- Left half of the housing of a hand-held pipette controller. Pump, valves and electrics are laid into it by hand, then the right half closes on the middle plane.
- Datum: underside of the grip's foot, 1 behind its centre; x rearward, z up, in mm.
- Pump: plates 22 square, motor 24.4 x 12.3, axes crossing at (-1, 33).
- Two key stems, 10.8 across, on axes through (-28.5, 112.5) and (-30.6, 91.3), falling 15° rearward. Ears 14 across keep them from coming out. A valve block stands behind them, and a microswitch with two 2 mm holes beside each.
- Nose flange: 10.8 square post at (-77, 150.3), leaning 22°. The nose's rim there has a 37.1 bore.
- Two AAA cells from (19.5, 118.5), rising 27° forward, under a sliding cover; control board behind them. The cover's latch, the contact that bridges the cells' front ends and the board's two ears are held in the halves.
- Base cap, 2 thick, over the lowest 23.5. It has a snap hook for each half, 6 wide at x = -5 and 12 from the middle plane, which catches at z = 16. Charging leads rise from it past the pump's crank.
- Loads: 50 N on a key, through the valve block; 50 N at the nose's tip, 61 below the flange.
- 10 to 35 °C, 70% ethanol wipes. 20,000 a year.

The brief asks for a tray that locates every unit and then becomes half of a grip. At 20,000 a year I mould it in ABS, parted on the middle plane, so that ribs, bosses and pins all point toward the assembler.

- The wall is 2 mm. Most ribs are about 1.2 mm at the seam, but draft thickens the deep ones to about 1.6 mm at the skin. That is 80% of the wall, where 60% is the usual limit, so as drawn they can leave sink marks. Before the mould is cut, the deep ribs must be thinned to 0.8 mm at the seam, on the side that no part touches, which gives 1.2 mm at the skin.
- Solid places sink deeper than ribs. The posts under the microswitches are 3.4 mm thick at the skin, and the stops for the stems' ears over 5 mm. Before the mould is cut, the posts and their pins must become crosses of 1 mm ribs, and the stops must be hollowed from the seam side to 1.2 mm walls. The pilots of the screw bosses must run on to the inside of the wall; the 1.8 mm of boss left round them can still show.
- A lip 0.9 mm high along the seam enters the right half and lines up the edges.
- Four bosses take 2.2 mm screws from the far side, so no screw holes show on this one.
- The stem holes are 11.1 mm, at least 0.15 mm clear all round.
- A rib behind each valve backs the block when a key gets 50 N.
- At the neck a lip of 36.7 mm stands inside the nose's rim. With 0.2 mm to spare, the rim limits how far the seam can open.
- Under the base cap the skin steps in by 2.2 mm, which leaves the cap 0.2 mm of play.
- Each microswitch sits on two pins.

The part in FreeCAD (millimetres):

```python
"""Left shell."""

import math
import FreeCAD as App
import Part
from FreeCAD import Vector


def place(x, z, lean=0):
    """A place in the plane of the seam, leaning about y."""
    return App.Placement(Vector(x, 0, z), App.Rotation(Vector(0, 1, 0), lean))


WALL, STEP_OUT, STEP_IN, RIB, DRAFT, PLAY = 2, 2.2, 3.7, 1.2, 0.75, 0.1  # STEP: depths of the walls that go under cap and cover
GRIP = [(-21.8, -1, 19.5, -1, 17.5), (-22.7, 24, 24, 24, 18.5), (-23, 48, 26, 48, 19), (-20.5, 74, 25, 73, 17.5), (-17.5, 98, 22.5, 92, 16),
        (-18.5, 117, 22, 106, 15.5), (-25, 136, 18, 121, 13.5)]
HEAD = [(38, 94.5, 40, 126.5, 13.5), (21, 102.5, 25, 135, 16.5), (4, 111, 10.5, 143, 18), (-12.5, 120, -4, 151, 18), (-27, 130, -18, 158.5, 16.5),
        (-39.5, 140.5, -31.5, 165, 13.5), (-50.5, 146.5, -44, 168.5, 11.5), (-58, 149.5, -58, 169.5, 10.5), (-61.5, 150, -69, 167.5, 10), (-63.5, 149.7, -79, 163.5, 10)]
FULL, EGG, THROAT_R, REAR_R = 2.2, 0.1, 7, 4  # fullness of the sections; the head is narrower on top
SEAM = [(-2.5, 154), (14, 121), (32, 97)]  # edge of the battery cover: a line, then an arc
ARROWS, ARROW_R, ARROW_DEEP = [(-7.5, 108, 90), (-8, 87, -90)], 3.8, 0.4
LIP_DEPTH, LIP_H = 1.05, 0.9  # along the seam
SCREWS = [(-62, 162, 3.3, 7), (-33, 154, 1.8, 10.3), (17, 68, 1.8, 10.3), (-13.5, 66, 1.8, 10.3)]  # x, z, seat of the head, depth of the pilot
PILOT = 1.7
BOSS_R = 2.4
CAP_H = 23.5
SPIGOT_Z = 14.5
HOOK_X = -5
HOOK_Y = 12
HOOK_W = 6
LEDGE = 1.5
NOSE_LEAN, BUTTON_LEAN, BAY_LEAN, REAR_LEAN = 22, 15, 27, 4
NOSE = place(-77, 150.3, NOSE_LEAN)
VALVE = place(-28.5, 112.5, 90 + BUTTON_LEAN)
BAY = place(19.5, 118.5, BAY_LEAN)
REAR = place(35, 116, 90 + REAR_LEAN)
PUMP = place(-1, 33)
COLLAR_R = 19.5
HOOP_R, HOOP_H = 18.55, 1  # the nose's rim hoops a lip of both shells
FOOT_Z, FOOT_L, FOOT_HALF, FOOT_R, DISC_RIM, DISC_TOP = 3, 24, 10, 1.5, 2.5, 4.5  # where the neck spreads into its disc
RECESS_R = 17.6
RECESS_RIM = 1.2
RECESS_TOP = 2.3
FLOOR_Z = 5
POST = 10.8
PITCH, STAGGER, TRAVEL = 21, 3.5, 5.5
STATIONS = [(0, 0), (PITCH, STAGGER)]
STEM_R = 5.4
STEM_L = 19
EAR_Z = 17
EAR_Y = 7
FACE_Z = STEM_L + TRAVEL
BACK_Z = 45.5
BOX_Z = 41.5
BARREL_R = 4.2
LID_T = 1.5
HOSE_R = 2
SWITCH_X = 11.4
SWITCH_Y = -8.3
SWITCH_Z = 28.9
SWITCH_HOLES = 6.5
MOTOR_X = 4.5
MOTOR_R = 12.2
MOTOR_L = 12.3
SQUARE = 22
DECK_Z = 13
DIAPHRAGM_Z = 16
BEAD_SEAT = 1.2
CHAMBER_H = 5.1
DECK_TOP = DIAPHRAGM_Z + BEAD_SEAT
PORT_HEAD_Z = DECK_TOP + CHAMBER_H
CELL_L, CELL_Y, BAY_FLOOR, BAY_FRONT, TAIL_TOP, TAIL_BOTTOM, TAIL_END = 44.3, 5.4, -5.35, -50.8, 3.5, -8, -4.2  # AAA cells
BRIDGE_W = 15.8
BRIDGE_TOP = 12
BRIDGE_BACK = 12
KEEP_FRONT = 6.6
BAY_REAR = 1.6
LATCH_TIP = -43
LATCH_Z = 15.6
LATCH_W = 6
CATCH = 0.9
RIDGE_X = LATCH_TIP + 2.7
LEDGE_X = -24
LEDGE_Z = 12.8
BOARD_T, BOARD_Z = 1.2, -8
TAB_Y, TAB_X0, TAB_X1, GROOVE_Y = 12.1, 0.5, 4.5, 10.6  # the board's ears, and the mouth of their blind grooves


def turned(*points):
    """A round body about z from (radius, height) points; a third number rounds that corner."""
    spots = [Vector(p[0], 0, p[1]) for p in points]
    corners = []
    for k, (point, spot) in enumerate(zip(points, spots)):
        if len(point) == 2:
            corners.append([spot])
            continue
        radius = point[2]
        a = (spots[k - 1] - spot).normalize()
        b = (spots[(k + 1) % len(spots)] - spot).normalize()
        half = a.getAngle(b) / 2
        reach = radius / math.tan(half)
        middle = spot + (a + b).normalize() * (radius / math.sin(half) - radius)
        corners.append([spot + a * reach, middle, spot + b * reach])
    edges = []
    for last, here in zip(corners[-1:] + corners, corners):
        edges.append(Part.makeLine(last[-1], here[0]))
        if len(here) == 3:
            edges.append(Part.Arc(*here).toShape())
    return Part.Face(Part.Wire(edges)).revolve(Vector(0, 0, 0), Vector(0, 0, 1), 360)


def rib(at, x0, x1, z0, z1, start=0.0, end=20):
    """A rib of the near shell, from start below the seam out to the wall."""
    grow = abs(end - start) * math.tan(math.radians(DRAFT))
    low, high = (grow, 0) if end > start else (0, grow)
    wedge = Part.makeWedge(x0 - low, min(-start, -end), z0 - low, z0 - high, x0 - high,
                           x1 + low, max(-start, -end), z1 + low, z1 + high, x1 + high)
    return wedge.transformed(at.toMatrix())


def pocket(at, x0, x1, z0, z1, depth):
    """A recess in the near shell, open toward the seam."""
    return rib(at, x0, x1, z0, z1, depth, -1)


def peg(at, radius, start, end, angle=-DRAFT):
    """A round boss or hole across the near shell."""
    length = abs(end - start)
    cone = Part.makeCone(radius, radius - length * math.tan(math.radians(angle)), length, Vector(0, -start, 0), Vector(0, start - end, 0))
    return cone.transformed(at.toMatrix())


def bore(at, radius, length):
    """A cylinder along z of its place, its closing edge turned away from the near shell."""
    turn = App.Placement(Vector(0, 0, 0), App.Rotation(Vector(0, 0, 1), 90))
    return Part.makeCylinder(radius, length).transformed((at * turn).toMatrix())


def oval(a, b, half, egg):
    """The section of the housing between two points of its outline."""
    points = []
    for k in range(12):
        c, s = math.cos(k * math.pi / 6), math.sin(k * math.pi / 6)
        r = (abs(c) ** FULL + abs(s) ** FULL) ** (-1 / FULL)
        points.append((a + b) * 0.5 + (b - a) * (0.5 * r * s) + Vector(0, half * r * c * (1 - egg * r * s), 0))
    curve = Part.BSplineCurve()
    curve.interpolate(Points=points, PeriodicFlag=True, Parameters=[float(k) for k in range(13)])
    return Part.Wire([curve.toShape()])


def lofted(rows, depth, egg=0.0):
    """A smooth body through the rows, lying depth under the skin."""
    lines = [[Vector(row[i], 0, row[i + 1]) for row in rows] for i in (0, 2)]
    for line, side in zip(lines, (-1, 1)):
        steps = [(b - a).normalize() for a, b in zip(line, line[1:])]
        normals = [(a + b).cross(Vector(0, side, 0)).normalize() for a, b in zip(steps[:1] + steps, steps + steps[-1:])]
        line[:] = [p + inward * depth for p, inward in zip(line, normals)]
    return Part.makeLoft([oval(a, b, row[4] - depth, egg) for a, b, row in zip(*lines, rows)], True, False, False, 8)


def grip(depth):
    return lofted(GRIP, depth)


def head(depth):
    back, front = (NOSE.multVec(Vector(side * FOOT_L / 2, 0, FOOT_Z)) for side in (1, -1))
    return lofted(HEAD + [(back.x, back.z, front.x, front.z, FOOT_HALF)], depth, EGG)


def behind_rear(depth):
    """All that lies behind a plane at this depth under the rear."""
    return Part.makeBox(80, 80, 20, Vector(-40, -40, -depth)).transformed(REAR.toMatrix())


def rounded_head(depth):
    body = head(depth).cut(behind_rear(depth))
    rear = max(body.Faces, key=lambda f: f.CenterOfMass.x)
    return body.makeFillet(REAR_R - depth, rear.Edges)


def housing(depth):
    """Head and grip, blended at the throat."""
    body = rounded_head(depth).fuse(grip(depth))
    throat = [e for e in body.Edges if abs(e.CenterOfMass.x) < 25 and 95 < e.CenterOfMass.z < 130]
    return body.makeFillet(THROAT_R + depth, throat)


def across(edge, inward, deep):
    """A section right across the housing, inward from an edge, with draft both ways from the seam."""
    side = Vector(0, 30, 0)
    spread = inward * (30 * math.tan(math.radians(DRAFT)))
    back = edge + inward * deep
    return Part.Face(Part.makePolygon([edge, edge - spread + side, back + side, back - side, edge - spread - side, edge]))


def behind_seam():
    """All that lies on the cover's side of its edge."""
    top, corner, end = (Vector(x, 0, z) for x, z in SEAM)
    inward = Vector(0, 1, 0).cross(top - corner).normalize()
    chord = end - corner
    radius = chord.Length ** 2 / (2 * chord.dot(inward))
    profile = across(corner, inward, 50)
    return profile.extrude(top - corner).fuse(profile.revolve(corner + inward * radius, Vector(0, -1, 0), 30))


def tail_zone():
    """Where the shells step in and run on under the cover: its sides, and the ledges under its front."""
    sides = Part.makeBox(60, 50, TAIL_TOP - TAIL_BOTTOM, Vector(-30, -25, TAIL_BOTTOM))
    ledges = Part.makeBox(15, 50, 8, Vector(LEDGE_X - 15, -25, LEDGE_Z))
    return sides.fuse(ledges).transformed(BAY.toMatrix()).common(behind_seam().translated(Vector(-2.3, 0, -1)))


def below(z):
    return across(Vector(-40, 0, z), Vector(0, 0, -1), z + 15).extrude(Vector(80, 0, 0))


def inner_ribs():
    """Walls and ribs that both shells have"""
    ribs = [rib(BAY, BAY_FRONT - RIB, BAY_REAR + RIB, BAY_FLOOR - RIB, BAY_FLOOR, -1),  # floor of the bay
            rib(BAY, BAY_FRONT - RIB, BAY_FRONT, BAY_FLOOR - 0.5, 20, -1),  # its front wall
            rib(BAY, BAY_REAR, BAY_REAR + 1.4, BAY_FLOOR - 0.5, TAIL_TOP - 0.4, -1),  # its rear wall
            rib(BAY, BAY_FRONT - 0.5, BAY_FRONT + 3.4, BRIDGE_TOP + PLAY, BRIDGE_TOP + PLAY + RIB, -1),  # roof and ledge, each with a lip, and stop for the bridge
            rib(BAY, BAY_FRONT + 2.7, BAY_FRONT + 3.7, BRIDGE_TOP - 1.3, BRIDGE_TOP + 0.7, -1),
            rib(BAY, BAY_FRONT - 0.5, BAY_FRONT + 1.7, BRIDGE_TOP - BRIDGE_BACK - 2.1, BRIDGE_TOP - BRIDGE_BACK - 1.1, -1),
            rib(BAY, BAY_FRONT + 1.2, BAY_FRONT + 2.2, BRIDGE_TOP - BRIDGE_BACK - 1.7, BRIDGE_TOP - BRIDGE_BACK + 0.3, -1),
            rib(BAY, BAY_FRONT - 0.5, BAY_FRONT + 3, BRIDGE_TOP - 1.6, BRIDGE_TOP + 0.5, BRIDGE_W / 2 + PLAY),
            rib(BAY, RIDGE_X - 0.1, RIDGE_X + 1.6, LATCH_Z + PLAY, 20, -1),  # ridge for the cover's latch
            rib(REAR, TAB_X0 - 1.2, TAB_X1 + 1.2, BOARD_Z - RIB, BOARD_Z + BOARD_T + RIB, GROOVE_Y),  # round the board's ear
            rib(VALVE, -5, PITCH + 3, BOX_Z - RIB - 0.15, BOX_Z - 0.15, 1.3),  # cradle of the valve block
            rib(PUMP, -SQUARE, SQUARE / 2 + 2, DECK_TOP + 1, DECK_TOP + 1.2 + RIB, SQUARE / 2 - 3),  # cradle of the pump
            rib(PUMP, -SQUARE, MOTOR_X - 1, -9.2, -9.2 + RIB, -1),  # keeps the charging leads off the crank
            rib(place(HOOK_X, SPIGOT_Z), -HOOK_W, HOOK_W, -1, LEDGE, HOOK_Y + PLAY)]  # ledge for the base cap's hook
    ribs += [rib(BAY, x, x + RIB, BAY_FLOOR - 0.5, 2, 2 * CELL_Y) for x in (-36, -6)]  # beside the cells
    ribs += [rib(BAY, 0.7 - CELL_L, 0.7 + RIB - CELL_L, KEEP_FRONT, 20, 3.5)]  # over their front ends
    ribs += [rib(PUMP, x, x + RIB, -6, 9, 8) for x in (MOTOR_X + 2, MOTOR_X + 7)]  # round the motor
    for x, z in STATIONS:
        ribs += [rib(VALVE, x - 1.3, x - 0.2, z + 10, z + FACE_Z, STEM_R + 0.3),  # keeps the stem from turning
                 rib(VALVE, x - 0.8, x + 4, z + 10, z + EAR_Z + 0.5, STEM_R + 0.3),  # stops its ear
                 rib(VALVE, x - 0.6, x + 0.6, BACK_Z + LID_T + PLAY, 65, -1)]  # backs the lid
    return ribs


def seats():
    """What the parts take out of those ribs"""
    cuts = [pocket(BAY, BAY_FRONT - 2, -33, -7.2, -2.1, HOSE_R + 0.3),
            pocket(PUMP, -SQUARE / 2, SQUARE / 2, DECK_Z, PORT_HEAD_Z, SQUARE / 2),
            bore(PUMP * place(MOTOR_X, 0, 90), MOTOR_R, MOTOR_L)]
    return cuts + [bore(VALVE * place(x, BOX_Z - 3), BARREL_R + 0.05, 5) for x, z in STATIONS]


def openings():
    """Holes for the buttons and the flange, half in each shell."""
    holes = [bore(VALVE * place(x, z), STEM_R + 0.15, STEM_L + 3) for x, z in STATIONS]
    return holes + [pocket(NOSE, -POST / 2 - 0.05, POST / 2 + 0.05, 0, FLOOR_Z + 0.5, POST / 2 + PLAY)]


def section(body):
    """The face where the plane of the seam cuts a body."""
    corners = [(-150, -50), (100, -50), (100, 250), (-150, 250), (-150, -50)]
    return Part.Face(Part.makePolygon([Vector(x, 0, z) for x, z in corners])).common(body)


def seam_band(outer, inner, height):
    """A band along the seam between two depths, for the lip and its rebate."""
    ring = section(housing(outer)).cut(section(housing(inner)))
    band = Part.makeCompound([f.extrude(Vector(0, height, 0)) for f in ring.Faces])
    return band.cut([below(CAP_H + WALL + 2 - inner + outer), behind_seam().translated(Vector(inner - outer - 4, 0, -1)),
                     rib(NOSE, -FOOT_L, FOOT_L / 2 + 8 + outer - inner, -2, FLOOR_Z + 5 + outer - inner, -2)])


def triangle(x, z, turn, radius):
    """A three-sided bar from the seam out through the near shell."""
    angles = [math.radians(turn + 120 * k) for k in (0, 1, 2, 0)]
    outline = Part.makePolygon([Vector(x + radius * math.cos(a), 0, z + radius * math.sin(a)) for a in angles])
    return Part.Face(outline).extrude(Vector(0, -20, 0))


def shell(bosses, holes, lip):
    """The near shell with these bosses and holes."""
    room = housing(WALL).cut([tail_zone(), below(CAP_H + WALL)])
    room = room.multiFuse([head(STEP_IN), grip(STEP_IN)])
    room = room.cut(rib(NOSE, -FOOT_L, FOOT_L / 2 + 1, -2, FLOOR_Z - PLAY, -1))
    room = room.cut(inner_ribs() + bosses)

    tail = head(STEP_OUT).common(tail_zone()).cut(behind_rear(-TAIL_END))

    disc = turned((0, RECESS_TOP), (RECESS_R, RECESS_RIM), (RECESS_R, PLAY - HOOP_H), (HOOP_R - 0.2, PLAY - HOOP_H), (HOOP_R - 0.2, 0), (COLLAR_R - 0.2, 0.08),
                  (COLLAR_R - 0.3, DISC_RIM, 1.3), (0, DISC_TOP))
    part = housing(0).fuse(disc.transformed(NOSE.toMatrix()))
    foot = []
    for edge in part.Edges:
        centre = NOSE.inverse().multVec(edge.CenterOfMass)
        if abs(centre.x) < FOOT_L and FOOT_Z + 0.1 < centre.z < DISC_TOP - 0.5:
            foot.append(edge)
    part = part.makeFillet(FOOT_R, foot)
    part = part.cut([behind_seam(), below(CAP_H)])
    part = part.multiFuse([tail, grip(STEP_OUT).common(below(CAP_H + 1))])
    part = part.cut([room, below(SPIGOT_Z)])
    part = part.common(Part.makeBox(250, 50, 300, Vector(-150, -50, -50)))
    part = part.fuse(lip)
    part = part.cut(openings() + seats())

    pockets = [pocket(VALVE, x - 0.15, x + STEM_R + 0.2, z + EAR_Z, z + STEM_L + 1, EAR_Y + 0.2) for x, z in STATIONS]
    pockets += [pocket(REAR, TAB_X0 - PLAY, TAB_X1 + PLAY, BOARD_Z - PLAY, BOARD_Z + BOARD_T + PLAY, TAB_Y + PLAY)]
    for x0, x1 in ((LATCH_TIP - 0.3, RIDGE_X), (RIDGE_X + 1.5, LEDGE_X + 1)):  # the latch's track, before and behind its ridge
        pockets += [pocket(BAY, x0, x1, LEDGE_Z - 1, LATCH_Z + CATCH + 0.25, LATCH_W / 2 + 0.2)]
    part = part.cut(pockets)

    core = grip(ARROW_DEEP)  # fill and empty arrows, outlined by a groove
    arrows = [triangle(x, z, turn, ARROW_R).cut(triangle(x, z, turn, ARROW_R - 1)).cut(core) for x, z, turn in ARROWS]
    part = part.cut(arrows)
    return part.cut(holes).removeSplitter()


def switch_pins(end):
    return [VALVE * place(x + SWITCH_X, z + SWITCH_Z + end * SWITCH_HOLES / 2) for x, z in STATIONS]


screws, pins = [place(x, z) for x, z, *_ in SCREWS], switch_pins(-1) + switch_pins(1)
bosses = [peg(at, BOSS_R, -1, 20) for at in screws] + [peg(at, 1.6, -SWITCH_Y, 20) for at in pins] + [peg(at, 0.95, 10, 3.3, 0.01) for at in pins]
holes = [peg(place(x, z), PILOT / 2 + 0.07, -1, deep, 0.55) for x, z, _, deep in SCREWS] + [peg(at, 1.8, -1, 0.9, DRAFT) for at in screws]

result = shell(bosses, holes, seam_band(LIP_DEPTH, WALL - 0.05, LIP_H))
Part.show(result)
```
